- Sits between a robot's tool flange and the aluminium bracket of a welding torch, and keeps welding current out of the robot.
- Datum: the flange's face and axis.
- Flange, ISO 9409-1-50-4-M6: four M6 threads on a 50 mm circle at 45°, centring recess 31.5 mm wide and 6 mm deep, a 6 mm pin at 180° on that circle, standing 5 mm proud.
- Bracket: round face 80 mm across. Four M6 screws on a 66 mm circle at 0° enter the disc by 12.4 mm. Two 6 mm pins on that circle at 22.5° and 202.5° enter by 6 mm.
- No metal may bridge the two sides.
- Moment up to 54 N m; the torch must return to its place after removal.
- Spatter and warmth nearby. 300 a year.

Two separate sets of screws keep the metal of the two sides apart, so the disc must be thick enough to hold both. I turn it from phenolic laminate, which stands warmth and takes a thread, to 82 x 15 mm.

The flange's screws sit in 13 mm pockets that leave 7 mm of material under their washers. With an M6 button head and washer, 4.9 mm high, 3.1 mm of air remains to the bracket. The bracket's screws go into M6 threads and end 2.6 mm short of the flange side. At 54 N m the worst of them pulls 54 / 0.066 = 818 N, only 3.5 MPa over 12.4 mm of thread.

A 31.45 mm spigot, 3 mm high, centres the disc in the flange. The holes for the pins are reamed and stop at 7 mm. The insulation is thinnest, 2 mm, between the flange's pin and the nearest bracket screw.

CAD program (build123d, mm):

```python
"""Insulating disc. z = 0 is the tool flange's face."""

from types import SimpleNamespace as Sizes
from build123d import *

CLEAR = {2.5: 2.9, 3: 3.4, 4: 4.5, 5: 5.5, 6: 6.6, 8: 9, 10: 11}
SLIP = 0.04
LEAD = 0.5  # lead-in chamfer
WRIST_LINK = 114
FLANGE_DROP = 106
XT30 = 21
JST_PH = 8
ENCODER_T = 4


class JointSize(Sizes):
    """One size of joint. z runs from the face of the link that it drives toward its cap."""

    __hash__ = object.__hash__

    def __init__(self, **sizes):
        super().__init__(**sizes)
        self.z_ring = self.disc + self.height
        self.z_case = self.z_ring + self.ledge
        self.z_stack = self.z_case + self.m + 1 + self.winding
        self.z_wall = self.z_stack + self.stack + self.winding + 1
        self.z_brake = self.z_wall + 9
        self.z_rear = self.z_brake - self.rear[2] - 0.1
        self.z_head = self.z_brake + self.brake_high
        self.z_board = self.z_head + self.standoff
        self.z_leads = self.z_stack + self.stack + self.winding / 2
        self.z_end = self.z_head + 1 + ENCODER_T
        self.z_mouth = self.z_end + 1 + ENCODER_T
        self.z_nut, self.z_shoulder = self.z_mouth - self.nut.high, self.z_end - 2
        self.z_hub = self.z_ring - self.web - 5
        self.z_seal = self.z_hub - self.seal[2]
        self.z_nose, self.nose = self.z_seal - 0.5, self.wave_pilot - SLIP
        self.coil_room, self.harness = self.stator - 2 * self.rim + 1.6, 2.2 * self.strand
        self.cap_pcd = self.barrel - 7
        self.case_pilot = self.bore - 1
        self.case_pcd = self.case + self.case_m + 4
        self.brake_seat, self.flats, self.encoder_seat = self.rear[0] - 1, self.rear[0] - 3.5, self.rear[0] - 4.5


SMALL = JointSize(
    name="Small", barrel=94, ring=8, bore=82, ledge=8, disc=3, pilot=62, thread=7.5, dowel=3,
    frame=17, flange=80, flange_t=16, flange_pcd=74, body=62, height=26, ring_pcd=54, flex_bore=46, m=3, out_screw=25, ring_screw=12,
    wave=41, web=5, wave_pilot=20, wave_pcd=25, wave_m=2.5, wave_screw=10, front=(30, 42, 7), rear=(25, 37, 7), clip=(23.9, 1.2, 3.4),
    stator=60, stack=10, winding=4.5, air_gap=43, rotor=33, rim=1.8, slots=18, poles=20, wire=1.6, leads=1, lead_hole=4, pin_pitch=3,
    shaft_bore=17.5, seal=(20, 26, 4), tube=16.5, tube_bore=12.7, bush_lip=14, nut=Sizes(m=15, pitch=0.5, flats=18, high=2.5), case=66, case_m=3, case_screw=12,
    brake=58, brake_high=15, brake_pcd=50, brake_screw=16, encoder=36, standoff=15, board=79, board_hole=14, plug_at=33.8, onward=((23.2, 26, XT30), (34, 0, JST_PH)), pegs=0, tie_at=11, strand=2.2,
    series="", gear_nm=24, motor_nm=0.5, brake_nm=0.8, rated=35, peak=54, speed=180, grams=(270, 230, 60, 138, 54, 190))


class Housing(Sizes):
    """A barrel that ends at z = end, with a branch along x at z = at: neck across at its face, root across at the axis."""

    __hash__ = object.__hash__


WRIST = Housing(size=SMALL, end=113, at=WRIST_LINK / 2, reach=WRIST_LINK / 2, neck=94, root=90, blend=9, room=78, drives=SMALL, spigot=None)
TOOL = Sizes(d=88, face=FLANGE_DROP - WRIST.at, boss=63, boss_high=5, pcd=50, recess=31.5, recess_deep=6, pin=6, room=54, floor=15, side_z=-26, ports=(90, 270))  # ISO 9409-1-50-4-M6
INSULATOR = Sizes(d=82, thick=15, pcd=66, seat=7, pocket=13)
MOUNT_PIN = Sizes(d=6, long=12, deep=7, angle=22.5)  # a round and a diamond pin in each of the bracket's seats
DOWN = (Align.CENTER, Align.CENTER, Align.MAX)


def profile(*corners):
    """Half section of a round piece: corners (diameter, z) or (diameter, z, chamfer)."""
    with BuildSketch(Plane.XZ) as half:
        Polygon(*[(c[0] / 2, c[1]) for c in corners], align=None)
        for d, z, size in (c for c in corners if len(c) > 2):
            chamfer(half.vertices().sort_by_distance((d / 2, z, 0))[0], size)
    return half.sketch


def ring(pcd, count, z=0, start=0):
    """Places on a bolt circle."""
    return [Rot(0, 0, start + 360 * k / count) * Pos(pcd / 2, 0, z) for k in range(count)]


FLIP = Rot(180, 0, 0)


def drill(places, d, deep):
    """Holes that go down from places."""
    with Locations(*places):
        Cylinder(d / 2, deep, align=DOWN, mode=Mode.SUBTRACT)


def tool_holes(z):
    return ring(TOOL.pcd, 4, z, 45)


def bracket_holes(z):
    return ring(INSULATOR.pcd, 4, z)


def seat_pins():
    """In the bracket's seat for the insulator; x points from one to the other."""
    return ring(INSULATOR.pcd, 2, 0, MOUNT_PIN.angle)


def tool_pin(z):
    return Pos(-TOOL.pcd / 2, 0, z)


with BuildPart() as disc:
    revolve(profile((0, 3), (TOOL.recess - 0.05, 3, LEAD), (TOOL.recess - 0.05, 0), (INSULATOR.d, 0, LEAD), (INSULATOR.d, -INSULATOR.thick, LEAD), (0, -INSULATOR.thick)), Axis.Z)
    drill(tool_holes(0), CLEAR[6], INSULATOR.thick)
    drill(tool_holes(-INSULATOR.seat), INSULATOR.pocket, INSULATOR.thick)
    drill([tool_pin(0)], TOOL.pin + 0.02, MOUNT_PIN.deep)
    drill([Pos(0, 0, -INSULATOR.thick) * p * FLIP for p in seat_pins()], MOUNT_PIN.d + 0.02, MOUNT_PIN.deep)
    drill(bracket_holes(0), 6, INSULATOR.thick)

result = disc.part
```
